Background: below a humanoid robot's left elbow, the link to the forearm needs a cover on the side that faces the body. Positions are from the elbow axis at the arm's middle, with x outward, y back and z toward the shoulder.

What it must do:
- Close the link's inner side down to z = -50, and meet an outer cover at x = 0.
- Clear the upper arm's drum and its end cap, both Ø67.6 about the elbow axis. They turn relative to this cover, from 30° back to 150° bent forward.
- Clear the upper arm's front cover, which at 150° comes down ahead of the link, to y = -24.6 at z = -44.
- Fix to two M2.5 threads in the link, on lands at x = -27.5, at y = 4 and 16, z = -39.9, with screws from the inner side.
- Come off without disturbing the joint.
- Survive being gripped, and falls.

One for each robot, 3,000 a year.

Only the part of the link below the drum needs covering, so this is a low band and not a full cheek. Its upper edge slopes at 17°, from about z = -44 in front to -23 behind, because the upper arm comes down over the front when the elbow bends. At 150° it stands about 0.6 mm ahead of the band.

It is die-cast in A380 with a 2 mm wall, as the free walls of a plastic band, open at top and bottom, would bend under a grip and open the seam. The hollow for the drum has a radius of 35.3 mm at the middle of the arm and tapers 0.75°, which leaves 0.9 mm or more.

The casting draws toward the body. The two screw wells lie along that pull and are cast in, with 1.8 mm floors under the heads. One small hole in the front skin lies across the pull and is drilled in a jig.

The part in CadQuery (millimetres):

```python
"""Left inner elbow."""

import math
import cadquery as cq

FOREARM_AT = (0, 10, -100)
SKIN, SEAM = 2, 0.2  # covers, and the gap between two covers
DRAFT = 1.5


def peg(u, v, d, w0, w1, draft=DRAFT):
    """A round post along x, of diameter d at w0, that narrows toward w1 (widens, with a negative draft)."""
    length = abs(w1 - w0)
    return cq.Solid.makeCone(d / 2, d / 2 - length * math.tan(math.radians(draft)), length, cq.Vector(w0, u, v), cq.Vector(math.copysign(1, w1 - w0), 0, 0))


def pad(corners, r, w0, w1, draft=DRAFT):
    """A prism along x, with corners rounded by r at w0, that narrows toward w1."""
    def belt(w, r):
        return cq.Wire.makePolygon([cq.Vector(w, u, v) for u, v in corners], close=True).offset2D(r)[0]

    return cq.Solid.makeLoft([belt(w0, r), belt(w1, r - abs(w1 - w0) * math.tan(math.radians(draft)))], True)


def totals(steps):
    """The running length after each step, from 0."""
    run = [0]
    for step in steps:
        run.append(run[-1] + step)
    return run


def locate(run, s):
    """The step of a run in which s lies, and the share of that step before s."""
    i = min(sum(r <= s for r in run), len(run) - 1) - 1
    return i, (s - run[i]) / (run[i + 1] - run[i])


def spline(fine, steps):
    run = totals((b - a).Length for a, b in zip(fine, fine[1:]))

    def at(s):
        i, t = locate(run, s)
        return fine[i] + (fine[i + 1] - fine[i]) * t

    step = run[-1] / steps
    ways = [(fine[1] - fine[0]).normalized() * step, (fine[-1] - fine[-2]).normalized() * step]
    return cq.Edge.makeSpline([at(step * k) for k in range(steps + 1)], tangents=ways, parameters=list(range(steps + 1)), scale=False)


def section(row, foot, lean, shear):
    """The half of a section that stands on the parting, leaning in by the draft."""
    u, a0, a1, b0, b1, n0, n1, mid = row
    wide = abs(a0 - foot)

    def quadrant(side, deep, n):
        out = []
        for k in range(201):
            t = math.pi / 2 * k / 200
            p = wide * abs(math.cos(t)) ** (2 / n) if k < 200 else 0
            q = deep * math.sin(t) ** (2 / n) * (1 - min(lean * p / deep, 0.6 * p / wide))
            out.append(cq.Vector(foot - p, mid + side * q, u + shear * p))
        return out

    run = quadrant(-1, abs(b0 - mid), n0)[::-1] + quadrant(1, abs(b1 - mid), n1)[1:]
    return cq.Wire.assembleEdges([spline(run, 16), cq.Edge.makeLine(run[-1], run[0])])


def fine_rows(rows):
    """Rows at steps of about half a millimetre, on curves that pass through the given ones and never overshoot them."""
    steps = [row_step(a, b) for a, b in zip(rows, rows[1:])]
    rates = [[(v - u) / h for u, v in zip(a, b)] for a, b, h in zip(rows, rows[1:], steps)]
    slopes = [rates[0], *([2 * p * q / (p + q) if p * q > 0 else 0 for p, q in zip(a, b)] for a, b in zip(rates, rates[1:])), rates[-1]]
    out = []
    for k, h in enumerate(steps):
        count = math.ceil(2 * h)
        for t in (i / count for i in range(count)):
            out.append([(1 + 2 * t) * (1 - t) ** 2 * a + t * (1 - t) ** 2 * h * p + t * t * (3 - 2 * t) * b + t * t * (t - 1) * h * q
                        for a, b, p, q in zip(rows[k], rows[k + 1], slopes[k], slopes[k + 1])])
    return [*out, list(rows[-1])]


def row_step(a, b):
    return math.hypot(b[0] - a[0], max(abs(v - u) for u, v in zip(a[1:5], b[1:5])))


def hollowed(rows, wall, past):
    """The rows of the room inside a wall. It runs past the open ends."""
    out = []
    for r in rows:
        near = [(s, math.sqrt(max(wall * wall - (s[0] - r[0]) ** 2, 0))) for s in rows if r[0] - wall < s[0] <= r[0] + wall]
        out.append([r[0], *(max(s[i] + w for s, w in near) if i % 2 else min(s[i] - w for s, w in near) for i in (1, 2, 3, 4)), *r[5:]])

    def onward(a, b):
        return [v + (v - u) * past / abs(a[0] - b[0]) for v, u in zip(a, b)]

    return [onward(out[0], out[6]), *out, onward(out[-1], out[-7])]


def skin(rows, parting=0, wall=0, step=9, seams=0):
    """A smooth solid through rows, on one side of a parting, or the room inside its wall. seams: the draft of its open ends."""
    fine = fine_rows(sorted((*r, (r[3] + r[4]) / 2) for r in rows))
    fine = hollowed(fine, wall, 1.5) if wall else fine
    run = totals(row_step(a, b) for a, b in zip(fine, fine[1:]))
    slope, foot = math.tan(math.radians(DRAFT)), parting + (1.5 if wall else 0.5)

    def wire(s):
        i, t = locate(run, s)
        row = [a + (b - a) * t for a, b in zip(fine[i], fine[i + 1])]
        near = [max(0, 1 - gone / 45) for gone in (s, run[-1] - s)]
        return section(row, foot, slope, math.tan(math.radians(seams)) * (near[0] - near[1]))

    count = max(round(run[-1] / step), 6)
    return cq.Solid.makeLoft([wire(run[-1] * k / count) for k in range(count + 1)])


COVER_SCREW = 2.5
COVER_FLOOR = 1.8
SKIN_HOLE = 2.5
SEAM_DRAFT = 0.6
ELBOW_ROWS = [(-50, -33.6, 37, -23.7, 43.6, 2.7, 2.4), (-41, -33.9, 37.4, -24.1, 43.9, 3.8, 3.4), (-28, -33.9, 37.3, -24.4, 40, 4.1, 4.1)]
LUG_RISE = 4.6  # of this cover's screws above the underside of the link's ring
ARM_CAP = 34.6  # the radius that covers keep free round the drum
ELBOW_RING = -44.5
ELBOW_MOUTH = [(-70, -55), (70, -11), (70, 70), (-70, 70)]
ELBOW_STUDS = [(FOREARM_AT[1] + y, ELBOW_RING + LUG_RISE, -27.5, COVER_SCREW) for y in (-6, 6)]

rows = [*ELBOW_ROWS, (-22, *ELBOW_ROWS[2][1:])]
cover = cq.Workplane(obj=skin(rows, -SEAM / 2, step=5, seams=2 * SEAM_DRAFT))
room = cq.Workplane(obj=skin(rows, -SEAM / 2, SKIN, step=5, seams=2 * SEAM_DRAFT))

# a sunk boss that lands at w, for a screw from outside
for u, v, w, d in ELBOW_STUDS:
    room = room.cut(cq.Workplane(obj=peg(u, v, 2 * d + 3.4, w, w - 95, -0.75)))
    cover = cover.cut(cq.Workplane(obj=peg(u, v, 2 * d + 0.4, w - COVER_FLOOR, w - 95, -0.75)))

cover = (
    cover
    .cut(cq.Workplane("YZ", origin=(-SEAM / 2, 0, 0)).rect(300, 300).extrude(50))
    .cut(room)
    .cut(cq.Workplane(obj=peg(0, 0, 2 * ARM_CAP + 1.4, 2, -45, 0.75)))
    .cut(cq.Workplane(obj=pad(ELBOW_MOUTH, 3, 2.2, -46, 2)))
)
for u, v, w, d in ELBOW_STUDS:
    cover = cover.cut(cq.Workplane(obj=peg(u, v, d + 0.5, w + 0.5, w - COVER_FLOOR - 0.5, 1)))

# a small hole in the skin
cover = cover.cut(cq.Workplane("XZ", origin=(0, -23.7 - 1, 0)).moveTo(-6, -45.5).circle(SKIN_HOLE / 2).extrude(-(SKIN + 3)))

result = cover
```
